- Shuts the arc chamber of a breaker's middle pole off from the mechanism. 1000 a year.
- Datum: breaker's middle, on the joint between base and cover; y toward the line end, z toward the operator.
- Base posts end at z -5, cover posts at z 0, all 25 mm across, at (±72, 70) and (±72, 189). M8 screws pass through.
- Cover ledges hold the edges down outside x ±76. Cover ribs reach down to z 86.
- The chamber is 160 mm wide and runs from y 75 to 193. Round its line end the base is recessed down to z -5 for a flange, as far as y 195.7, with 9 mm corners.
- Arc chute: 110 mm wide, y 76 to 152, top at z -1.
- Toward the contacts, the chamber must be closed down to the live strap at z -97.3. The base backs this closure at y 65, beside a 104 mm opening.
- A 6 mm wide pair of arcing fingers swings through there, up to z -9.
- Assume 5 bar of arc gas.

Roof and wall have to insulate, resist hot gas and fit round the chute, so I make them as one compression moulding in SMC. A 5 mm flange is clamped between the posts of base and cover.

The gas lifts the hood with 0.5 x 160 x 118 = 9.4 kN. A plain 5 mm plate over the 152 mm between the ledges would see 0.5 x 152² / 8 / (5² / 6) = 347 MPa, too much for SMC. Four cross ribs, 34 mm high from the flange, carry the load to the ledges, and two lengthwise ribs link them.

The roof is raised by 9 mm, which leaves 5 mm over the chute.

The wall is 10 mm thick at its root and leans on the base beside the opening. It ends 0.6 mm above the strap, so it can't hold the flange off its seat. Its one slot is 10 mm wide at the strap and narrows to 8.4 mm for draft, enough for the 6 mm pair of fingers.

CAD program (build123d, mm):

```python
"""Middle hood. Shuts the middle pole's arc chamber off from the mechanism.

z counts from the back of the live strap: the joint between base and cover, the brief's datum, is at z 110."""

import math
from build123d import *

BAR_T = 6.35
POLE_PITCH = 152.4
CHAMBER_L = 386
SPLIT_Z = 110
BARRIER_X = 80
ARC_WALL_Y = 70
ARC_WALL_T = 10
ARC_WALL_PLAY = 0.6
ARC_SLOT_W = 10
HOOD_SCREWS = [(x, y) for x in (-72, 72) for y in (ARC_WALL_Y, 189)]
WALL_HOLE = 9
WALL_POST_D = 25
WALL_ROOT_R = 2
RIB_ROOT_R = 1.5
HOOD_ROOT_R = 1.25
LID_T = 5
LID_PLAY = 0.2
VAULT_H = 9
LID_L = CHAMBER_L + 5
LID_Z = SPLIT_Z - LID_T
VAULT = (POLE_PITCH, 52)
VAULT_W = 114
VAULT_L = 210
HOOD_Y, HOOD_RIB_YS, HOOD_RIB_H, HOOD_SPINE_X, HOOD_SPINE_Y, HOOD_LEDGE = 56, (90, 115, 140, 168), 25, 14, 58, 4
STRAP_T = 2 * BAR_T
UP = (0, 0, 1)
DOWN = (0, 0, -1)
RIGHT = (1, 0, 0)
STANDING = (Align.CENTER, Align.CENTER, Align.MIN)


def holes(points, d, depth, plane=Plane.XY):
    """Holes square to a plane, to that depth on both sides of it."""
    with Locations(plane), Locations(*points):
        Cylinder(d / 2, 2 * depth, mode=Mode.SUBTRACT)


def drafted(at, width, length, radius, z0, z1, draft=1, mode=Mode.ADD, blend=0):
    """A moulded block or pocket that has its size at z0 and narrows toward z1, where its edges may be blended."""
    with BuildPart(mode=Mode.PRIVATE) as block:
        with BuildSketch() as plan:
            Rectangle(width, length)
            if radius:
                fillet(plan.vertices(), radius)
        extrude(amount=abs(z1 - z0), taper=draft)
        if blend:
            fillet(block.edges().group_by(Axis.Z)[-1], blend)
    add(Plane((*at, z0), RIGHT, UP if z1 > z0 else DOWN) * block.part, mode=mode)


def bosses(points, d, z0, z1, draft=1, mode=Mode.ADD):
    """Moulded posts or cores that rise from z0 and are d across at their tip, z1."""
    with Locations(Plane.XY.offset(min(z0, z1))), Locations(*points):
        root = d / 2 + abs(z1 - z0) * math.tan(math.radians(draft))
        Cone(*((root, d / 2) if z1 > z0 else (d / 2, root)), abs(z1 - z0), align=STANDING, mode=mode)


def blend_roots(radius):
    """Rounds the sharp inside corners that the last feature has made."""
    sides = {edge: [] for edge in edges(Select.LAST)}
    for face in faces():
        for edge in face.edges():
            if edge in sides:
                sides[edge].append((face.normal_at(edge @ 0.5), edge % 0.5))
    roots = [edge for edge, pair in sides.items() if pair[0][0].cross(pair[-1][0]).dot(pair[0][1]) < -0.3]
    fillet(sorted(roots, key=lambda edge: tuple(edge @ 0.5)), radius)


def both(size, about=0):
    return about - size, about + size


def hood_flange(x, width, play=0):
    drafted((x, (HOOD_Y + LID_L / 2) / 2), width, LID_L / 2 - HOOD_Y + 2 * play, 9, SPLIT_Z, LID_Z)


def arc_vault(x, length, span):
    """The ribbed roof over a chute, and the wall that shuts its arc chamber behind the arcing contacts: the gas leaves through the plates."""
    roof, at = SPLIT_Z + VAULT_H, (x, VAULT[1] + (VAULT_L - length) / 2)
    drafted(at, VAULT_W + 2 * LID_T, length + 2 * LID_T, 8, SPLIT_Z, roof, blend=4)
    blend_roots(WALL_ROOT_R)
    for spine in both(HOOD_SPINE_X, x):
        drafted((spine, (HOOD_SPINE_Y + HOOD_RIB_YS[-1]) / 2), LID_T, HOOD_RIB_YS[-1] - HOOD_SPINE_Y, 1.5, SPLIT_Z, roof + HOOD_RIB_H)
        blend_roots(RIB_ROOT_R)
    for y in HOOD_RIB_YS:
        drafted((x, y), span - 2 * HOOD_ROOT_R, LID_T, 1.5, SPLIT_Z, roof + HOOD_RIB_H)
        blend_roots(HOOD_ROOT_R)
    drafted(at, VAULT_W, length, 3, LID_Z, roof - LID_T, mode=Mode.SUBTRACT, blend=1.5)  # clears the chute and the arcing fingers
    drafted((x, ARC_WALL_Y), VAULT_W + 3, ARC_WALL_T, 0, roof - LID_T, STRAP_T + ARC_WALL_PLAY, 0.5)
    blend_roots(HOOD_ROOT_R)
    drafted((x, ARC_WALL_Y), ARC_SLOT_W, 2 * ARC_WALL_T, 0, STRAP_T, LID_Z - 1, 0.5, Mode.SUBTRACT)  # for the arcing fingers


def make_hood(x, width, span):
    """Clamped between base and cover."""
    with BuildPart() as part:
        hood_flange(x, width)
        arc_vault(x, VAULT[1] + VAULT_L / 2 - ARC_WALL_Y + 2, span)
    return part.part


with BuildPart() as part:
    add(make_hood(0, 2 * (BARRIER_X - LID_PLAY), 2 * (BARRIER_X - HOOD_LEDGE)))
    bosses(HOOD_SCREWS, WALL_POST_D + 1, SPLIT_Z + VAULT_H, SPLIT_Z, mode=Mode.SUBTRACT)
    holes(HOOD_SCREWS, WALL_HOLE, LID_T, Plane.XY.offset(SPLIT_Z))

result = part.part
```
